Design the root fitting for a drone's folding arms and legs. It joins a 16 mm tube to a pivot between two sheets, 22 mm apart inside.

Take the pivot axis as datum, with x along the tube. The tube's end stands at x = 4, and a 2.7 mm hole crosses the tube at x = 21, square to the pivot. From each sheet a screw with a 2.97 mm step comes in on the pivot axis. The step's end seats on metal flush with your outer face, and an M2.5 thread reaches 4.25 mm further.

Three motor wires, each up to 4 mm across, must leave the tube past the pivot. On legs, a pin's surface begins at x = 26, and a stop touches the fitting's side 11 mm from the tube's axis. There are two worst loads: 103 N at the pivot, in a landing, and on an arm in flight a rotor's 12 N, along the pivot axis and 298 mm from it, which makes 3.6 N m at the pivot. The tube must neither turn nor rattle. Outdoors, -10 to 50 °C; 12,000 a year.

At 12,000 a year, a moulding can combine seat, hinge and wire exit in one piece. I use PA6-GF30 round three brass inserts, because the screws need metal threads and the pivot steps need metal seats.

The body fills the 22 mm between the sheets, so its flat faces guide the swing. It is 22 mm wide to meet the stop and ends at x = 25, clear of the pin. The tube sits 21 mm deep with 3 mm walls beside it.

A 2 mm slit runs along top and bottom. One screw through the tube's cross hole draws the two sides together, which removes rattle and stops the tube turning. Its insert ends 0.2 mm short of the tube, so the nylon does the gripping.

The nose is a fork with a 12 mm gap between the pivot inserts. The wires pass either side of the cross screw, then through an 11 mm hole and straight across the axis. The sides have at least 1 degree of draft.

The model, in build123d:

```python
"""Tube socket."""

import math
from build123d import *

M25_CLEAR = 2.7
INSERT_D, INSERT_WAIST, INSERT_L, SHORT_INSERT_L = 3.8, 3.2, 5, 3  # M2.5 inserts, moulded in: the nylon fills their waist and their knurl
TUBE_D = 16
GAP = 22
SOCKET_L, SOCKET_W, SOCKET_H, SOCKET_NOSE = 29, 22, GAP, 4  # it fills the gap, so that the sheets bear straight on its flat faces
SOCKET_FLOOR_AT, SOCKET_FORK_AT, SOCKET_FORK_GAP, SOCKET_WIRE_HOLE = 4, 2.5, SOCKET_H - 2 * INSERT_L, 11
SOCKET_SHOULDER = [(10.8, 4.6), (9.4, 6.2), (9.3, 7.2), (7.6, 8), (7.5, 9), (5, 9.8), (4.9, SOCKET_H / 2)]  # ribbed quarter section
SOCKET_TAPER_AT, SOCKET_FORK_CORNER = 6, 0.5
SOCKET_SLIT_W, SOCKET_SLIT_FROM = 2, 6
CROSS_SCREW_AT, CROSS_SEAT_D, CROSS_SEAT_H = 21, 5, 0.3
CROSS_FLAT_AT, CROSS_FLAT_W = 8.2, 4.4  # a flat in the seat keeps the cross insert off the tube
DRAFT = 1
LEAD_IN = 0.3
SOCKET_MOUTH = SOCKET_L - SOCKET_NOSE
UP = (Align.CENTER, Align.CENTER, Align.MIN)
DOWN = (Align.CENTER, Align.CENTER, Align.MAX)
FACES = [Rot(0, 0, 0), Rot(180, 0, 0)]  # the two sides of a pair of plates
PIVOT_INSERT_PLACES = [face * Pos(0, 0, SOCKET_H / 2) for face in FACES]
CROSS_INSERT_PLACE = Pos(CROSS_SCREW_AT, CROSS_FLAT_AT + SHORT_INSERT_L, 0) * Rot(-90, 0, 0)


def drafted(outline, height):
    """The outline, drawn in by the draft to both sides of the parting at z = 0."""
    with BuildPart() as body:
        extrude(outline, height / 2, dir=(0, 0, 1), taper=DRAFT)
        mirror(about=Plane.XY)
    return body.part


def insert_body(length):
    """The outside of an insert, down from z = 0; its knurl is left off."""
    band, waist, land = INSERT_D / 2, INSERT_WAIST / 2, length / 3
    with BuildPart() as body:
        with BuildSketch(Plane.XZ):
            Polygon((0, 0), (0, -length), (band, -length), (band, land - length), (waist, land - length), (waist, -land), (band, -land), (band, 0), align=None)
        revolve()
    return body.part


def cross_flat(length):
    """The shallow groove in the socket's seat, on whose floor the cross insert ends."""
    with BuildPart() as groove:
        with Locations((CROSS_SCREW_AT - CROSS_FLAT_W / 2, 0, 0)):
            Box(length, CROSS_FLAT_AT, CROSS_FLAT_W, align=(Align.MIN, Align.MIN, Align.CENTER))
    return groove.part


def fork_gap(length):
    """The gap in the socket's nose that lets the motor wires out, seen from the side."""
    with BuildSketch() as gap:
        with Locations((SOCKET_FORK_AT, 0)):
            RectangleRounded(length, SOCKET_FORK_GAP, SOCKET_FORK_CORNER, align=(Align.MAX, Align.CENTER))
    return gap.sketch


reach = math.hypot(SOCKET_TAPER_AT, SOCKET_W / 2 + 1)
tangent = math.atan2(SOCKET_W / 2 + 1, SOCKET_TAPER_AT) + math.acos(SOCKET_NOSE / reach)
nose = (SOCKET_NOSE * math.cos(tangent), SOCKET_NOSE * math.sin(tangent))
with BuildSketch() as plan:
    with BuildLine():
        Polyline(nose, (SOCKET_TAPER_AT, SOCKET_W / 2 + 1), (SOCKET_MOUTH + 1, SOCKET_W / 2 + 1), (SOCKET_MOUTH + 1, -SOCKET_W / 2 - 1), (SOCKET_TAPER_AT, -SOCKET_W / 2 - 1), (nose[0], -nose[1]))
        ThreePointArc((nose[0], -nose[1]), (-SOCKET_NOSE, 0), nose)
    make_face()
with BuildPart() as socket:
    with BuildSketch(Plane.YZ.offset(SOCKET_MOUTH)):
        upper = [(SOCKET_W / 2, 0), *SOCKET_SHOULDER, *[(-y, z) for y, z in reversed(SOCKET_SHOULDER)]]
        Polygon(*upper, *[(-y, -z) for y, z in upper], align=None)
    extrude(amount=-SOCKET_L - 1)
    add(drafted(plan.sketch, SOCKET_H + 1), mode=Mode.INTERSECT)
    with BuildSketch(Plane.YZ.offset(SOCKET_FLOOR_AT)):
        Circle(TUBE_D / 2)  # seat of the 16 mm tube
    extrude(amount=SOCKET_L, mode=Mode.SUBTRACT)
    with Locations(Pos(SOCKET_MOUTH, 0, 0) * Rot(0, 90, 0)):
        Cone(TUBE_D / 2 - 1, TUBE_D / 2 + 2 * LEAD_IN, 1 + 2 * LEAD_IN, align=DOWN, mode=Mode.SUBTRACT)
    with Locations(Rot(0, 90, 0)):
        Hole(SOCKET_WIRE_HOLE / 2)
    extrude(Plane.XZ * fork_gap(SOCKET_L), SOCKET_W, both=True, mode=Mode.SUBTRACT)
    with BuildSketch():
        with Locations((SOCKET_SLIT_FROM + SOCKET_L / 2, 0)):
            SlotOverall(SOCKET_L, SOCKET_SLIT_W)
    extrude(amount=SOCKET_H, both=True, mode=Mode.SUBTRACT)
    add(cross_flat(SOCKET_L), mode=Mode.SUBTRACT)
    with Locations(*PIVOT_INSERT_PLACES):
        add(insert_body(INSERT_L), mode=Mode.SUBTRACT)
    with Locations(CROSS_INSERT_PLACE):
        add(insert_body(SHORT_INSERT_L), mode=Mode.SUBTRACT)
    with Locations(Pos(CROSS_SCREW_AT, -SOCKET_W / 2 - CROSS_SEAT_H, 0) * Rot(90, 0, 0)):
        Cylinder(CROSS_SEAT_D / 2, 1, align=DOWN)
    with Locations(Pos(CROSS_SCREW_AT, 0, 0) * Rot(90, 0, 0)):
        Cylinder(M25_CLEAR / 2, SOCKET_W, align=UP, mode=Mode.SUBTRACT)

result = socket.part
```
